- Covers the blue signal light in a corner of a robot's outer skirt and spreads the light of single LEDs into an even band.
- Datum: the skirt's outside, a vertical wall with a corner of 140 mm radius.
- Opening in the skirt: 30 mm high. It starts 22.5 mm before the corner on the end wall and runs 83° round the corner.
- Skirt: 1.5 mm steel, painted. The lens should lie flush with its outside, so that nothing catches on it.
- Behind it lies a flexible LED bar, against the skirt's inside, which overlaps the opening by 6 mm all round and can support the lens.
- The light draws 2 W, so heat is slight.
- Indoor use; wiped clean, and brushed now and then by passing trolleys.
- The same piece must suit left and right corners.
- 1200 a year.

An even band of light calls for a diffusing plastic, so I take opal acrylic sheet. Cut flat by laser and bent hot over a form, it needs only a simple former, where an injection mould would be hard to justify at 1200 a year.

The sheet is 1.5 mm thick, equal to the skirt, so it lies flush when it rests on the LED bar. It is glued there, which needs no holes or clips in a thin, brittle part.

It is 29.2 mm high and 0.4 mm short at each end, which leaves a 0.4 mm gap all round for paint and for the acrylic's expansion. The form has a radius of 138.5 mm, which gives the lens the skirt's 140 mm on its outside, and a short straight end. Top and bottom edges are alike, so turning the piece over makes a left one a right one.

CAD program (build123d, mm):

```python
"""Lens, drawn in its place in the front left corner. The origin lies in the middle of the robot's plan, at half the lens's height; x points to the end wall, z up."""

from math import cos, degrees, radians, sin
from build123d import *

def polar(r, angle, about=(0, 0)):
    return about[0] + r * cos(radians(angle)), about[1] + r * sin(radians(angle))


BODY_L, BODY_W, BODY_R = 745, 545, 140
SKIN = 1.5
CORNER = (BODY_L / 2 - BODY_R, BODY_W / 2 - BODY_R)
LIGHT_H = 30
LIGHT_ANGLE = 7
LIGHT_Y = 110


def outline(*corners):
    """A flat shape through corners (x, y) or (x, y, radius)."""
    if sum(a[0] * b[1] - a[1] * b[0] for a, b in zip(corners, corners[1:] + corners[:1])) < 0:
        corners = corners[::-1]
    with BuildSketch() as shape:
        Polygon(*[c[:2] for c in corners], align=None)
        for x, y, r in (c for c in corners if len(c) == 3):
            fillet(shape.vertices().sort_by_distance((x, y, 0))[0], r)
    return shape.sketch


def body_plan(inset):
    with BuildSketch() as plan:
        RectangleRounded(BODY_L - 2 * inset, BODY_W - 2 * inset, BODY_R - inset)
    return plan.sketch


def ahead_of(x, outer, inner=None):
    """What lies between two plans, from x forward."""
    with BuildSketch() as band:
        add(outer)
        if inner:
            add(inner, mode=Mode.SUBTRACT)
        with Locations((x, 0)):
            Rectangle(BODY_L, 2 * BODY_W, align=(Align.MIN, Align.CENTER), mode=Mode.INTERSECT)
    return band.sketch


def light_sector(more):
    """The front left corner as far as its light reaches, and more at each end."""
    a = 90 - LIGHT_ANGLE + degrees(more / BODY_R)
    return outline(CORNER, (CORNER[0], LIGHT_Y - more), (BODY_L, LIGHT_Y - more), (BODY_L, BODY_W), polar(2 * BODY_R, a, CORNER))


inset = 0
t = SKIN
more = -0.4
h = LIGHT_H - 0.8

with BuildPart() as part:
    with BuildSketch():
        add(ahead_of(0, body_plan(inset), body_plan(inset + t)))
        add(light_sector(more), mode=Mode.INTERSECT)
    extrude(amount=h / 2, both=True)

result = part.part
```
